A longboard steers when its axle arm swings under the deck. This elastic part sits between the arm and the deck's fitting, resists the swing and brings the arm back to centre.

- It surrounds a 9.525 mm kingpin.
- At the arm it stands in a round seat 25.5 mm across, with a 1.5 mm corner radius. This is the datum.
- At the other end, 15.75 mm from the datum, it meets a cupped steel washer with a 24 mm flat floor and a rim at 45°.
- It must be squeezed by 0.5 to 1 mm when fitted, so that the steering has no slack.
- The arm swings up to 28.5° each way, squeezing one side.
- Load with the rider over one truck: about 1,130 N along the kingpin.
- Rain, grit, -10 to 50 °C. Riders replace it.
- 100,000 a year.

The part is a spring that must also carry weight, so it is a thick polyurethane ring of 90 Shore A, injection moulded.

Its free height is 16.5 mm. In the 15.75 mm gap that gives 0.75 mm of squeeze, so the ends stay in contact while the arm is centred. The foot is 25 mm across for 4.5 mm of height, which fits the 25.5 mm seat with room to bulge. Above it the side tapers to 24 mm to match the washer's floor, and the taper helps the part out of its mould.

The nearly straight side keeps plenty of material out at the edge, where it resists the swing best. Over the 24 mm end the rider's load is 1,130 / 379 mm² = 3 MPa. The 9.7 mm bore slides over the kingpin by hand. Both outer edges are rounded to 1.5 mm, so they sit in the corners of seat and washer without being cut.

CAD program (FreeCAD, mm):

```python
"""Barrel bushing."""

import FreeCAD as App
import Part
from FreeCAD import Vector

BUSHING_D = 25
BUSHING_BORE = 9.7
BUSHING_EDGE = 1.5
BUSHING_FOOT = 4.5
BARREL_TOP, BARREL_H = 24, 16.5


top_d = BARREL_TOP
height = BARREL_H

foot = Part.makeCylinder(BUSHING_D / 2, BUSHING_FOOT)
barrel = Part.makeCone(BUSHING_D / 2, top_d / 2, height - BUSHING_FOOT, Vector(0, 0, BUSHING_FOOT))
bushing = foot.fuse(barrel).removeSplitter().Solids[0]

# Round the rims of the two flat ends
rims = [e for f in bushing.Faces if isinstance(f.Surface, Part.Plane) for e in f.Edges]
bushing = bushing.makeFillet(BUSHING_EDGE, rims)

bore = Part.makeCylinder(BUSHING_BORE / 2, height + 2, Vector(0, 0, -1))
bushing = bushing.cut(bore)

result = bushing
Part.show(result)
```
